When a finger of our prosthetic hand bends at the knuckle, this part makes the middle joint bend with it. It ties a fixed pin on the knuckle to a pin on the fingertip segment.

With the finger straight, measured from the knuckle axis along the finger and toward the palm, the two pins are at (5.5, -4.5) and (46.5, 4.5). Both are hardened, 2 mm in diameter and greased. At the knuckle you work in a slot 1.7 mm wide, at the fingertip in one of 1.8 mm.

Three things are in the way. The finger frame has a back wall whose inner face is at -3.4, from 14.5 mm onward. A coil spring of 6.5 mm outside diameter sits round the middle joint at (42, 0). On the palm side is the clevis that drives the finger: its eye, 4.4 mm across, sits on a pin at (12, 8.5), which slides along the frame to (19.4, 4.8) when the finger is pushed closed by hand. The palm side is otherwise free.

The worst pull is 32 N on the fingertip pad, pressing the finger open 38 mm beyond the middle joint. Make 2,000 a year.

The pins are 42.0 mm apart, and the line between them passes 3.43 mm from the middle joint. The pull is therefore 32 x 38 / 3.43 = 354 N.

A straight bar 2.6 mm wide would run into both the back wall and the spring. The link is bowed 1.6 mm toward the palm instead, with its knees 12 mm from the knuckle pin and 4.5 mm from the other. That leaves about 0.4 mm beside the spring when the finger is straight.

The clevis limits the palm edge. With the finger pushed closed by hand to about 75 degrees, the clevis pin is 5.0 mm from the line between the link's pins, and the eye takes 2.2 mm of that. A link 2.6 mm wide all along would take 1.6 + 1.3 = 2.9 mm, and overlap the eye by 0.1 mm. So the palm edge is 0.4 mm lower between the knees: the bar is 2.2 mm wide there, takes 2.5 mm, and passes the eye with a gap of 0.3 mm.

The bow costs strength. Between the knees the middle of the bar lies 1.4 mm from the line of the pull. At 1.52 mm thick, the pull gives 106 MPa of tension and 354 x 1.4 / 1.226 = 404 MPa of bending, about 510 MPa together. Soft stainless would yield, so I use hard-rolled 301 spring strip, which bears it.

The part is flat, so it is laser cut. A laser doesn't leave a bearing surface, so both eyes are reamed in one jig to 2.03 mm, which also sets their distance. The eyes are 4.4 mm across, and the thickness leaves 0.09 mm on each side in the narrower slot.

CAD program (CadQuery, mm):

```python
"""Long cross link. The origin is the knuckle pin, not the knuckle axis; X runs to the fingertip pin, and Z toward the palm."""

import math
import cadquery as cq

RUN = 0.03
LONG = 42
LINK_BASE, LINK_EYE = (5.5, -4.5), (4.5, 4.5)  # the cross link's pins: on the knuckle, on the distal segment
PIN_D = 2
LINK_T = 1.52
LINK_W = 2.6
LINK_BOW = 1.6
LINK_KNEES = (12, 4.5)
LINK_RELIEF = 0.4  # off the palm edge between the knees; clears the clevis's eye when the finger is pushed closed
EYE_R = 2.2
BEND_R = 8

span = math.hypot(LONG + LINK_EYE[0] - LINK_BASE[0], LINK_EYE[1] - LINK_BASE[1])
pins = [(0, 0), (span, 0)]
half = LINK_W / 2

# Its knees clear the frame's back wall and the return spring.
path = [(0, 0), (LINK_KNEES[0], LINK_BOW), (span - LINK_KNEES[1], LINK_BOW), (span, 0)]
rise, fall = (math.atan2(LINK_BOW, knee) for knee in LINK_KNEES)
offsets = [
    (-half * math.sin(rise), half * math.cos(rise)),
    (-half * math.tan(rise / 2), half),
    (half * math.tan(fall / 2), half),
    (half * math.sin(fall), half * math.cos(fall)),
]
palm_edge = [(x + dx, z + dz) for (x, z), (dx, dz) in zip(path, offsets)]
back_edge = [(x - dx, z - dz) for (x, z), (dx, dz) in zip(path, offsets)]

# A bar along a path of straights and bends, with an eye at each end.
side = cq.Workplane("XZ", origin=(0, LINK_T / 2, 0))
bar = (
    side.polyline(palm_edge + back_edge[::-1]).close().extrude(LINK_T)
    .edges("|Y").edges(">Z").fillet(BEND_R + half)
    .edges("|Y").filter(lambda e: 0 < e.Center().z < 1).fillet(BEND_R - half)
)
eyes = side.pushPoints(pins).circle(EYE_R).extrude(LINK_T)
link = (
    bar.union(eyes)
    .edges("|Y")
    .filter(lambda e: 0.5 < min(e.Center().x, span - e.Center().x) < EYE_R - 0.05)
    .fillet(3)
)

relief = (
    cq.Workplane("XY")
    .box(span, LINK_T, LINK_W, centered=(False, True, False))
    .translate((0, 0, LINK_BOW + half - LINK_RELIEF))
)
bores = side.pushPoints(pins).circle((PIN_D + RUN) / 2).extrude(LINK_T)

result = link.cut(relief).cut(bores)
```
